Customers connect their water hoses to a diffusion pump by G1/8 male fittings with parallel threads, sealed by a washer under the hexagon, and three tube ends on each pump need a connection for them: the outlet of the copper cooling circuit and both ends of a stainless loop that cools the hot boiler and blows steam at first. The tubes are 10 mm outside and 8 mm inside, and beside each connection a 6 mm stay plate, its edge 9.1 mm from the tube's axis, takes the spanner's force over the first 12 mm from the tube's side. Water comes at up to 4 bar; a flange lies 20 mm above the axis at the outlet, a drain port leaves at least 13 mm beside the axis at the loop, and 900 pieces a year are needed.

This is a short joint between a brazed tube and a screwed fitting, 900 times a year, which suits bar work on a lathe. Brass C360 cuts and taps cleanly and takes silver braze to both copper and stainless.

The piece is 18 mm in diameter, so its side lies 0.1 mm from the stay and can be brazed to it. It is 20 mm long. One end is bored 10.2 mm, 5 mm deep, with 0.1 mm a side for the braze. The other is tapped G1/8 for 9 mm. The 8.8 mm hole between them leaves a shoulder that stops the tube, and it is wider than the tube's 8 mm bore, so it does not throttle the water.

A parallel thread does not seal by itself. The end face, from 9.7 to 17 mm in diameter inside its 0.5 mm chamfer, is the seat for the washer.

Pressure sets nothing here: with 4.1 mm of wall round the thread, 0.4 × 9.73/(2 × 4.1) is 0.5 MPa.

CAD program (CadQuery, mm):

```python
"""Water socket."""

import cadquery as cq

GAP = 0.1  # a side, where pieces are welded or brazed
EDGE = 0.5  # chamfer of turned edges
PIPE_D = 10
SOCKET_D = 18
SOCKET_L = 20
SOCKET_LAP = 5
G18_D = 9.73
G18_DRILL = 8.8
G18_L = 9

result = (
    cq.Workplane("XY")
    .circle(SOCKET_D / 2)
    .extrude(SOCKET_L)
    .faces("<Z or >Z")
    .edges()
    .chamfer(EDGE)
    .faces(">Z")
    .workplane()
    .hole(G18_DRILL)
    .faces("<Z")
    .workplane()
    .hole(PIPE_D + 2 * GAP, SOCKET_LAP)
    .faces(">Z")
    .workplane()
    .hole(G18_D, G18_L)
)
```
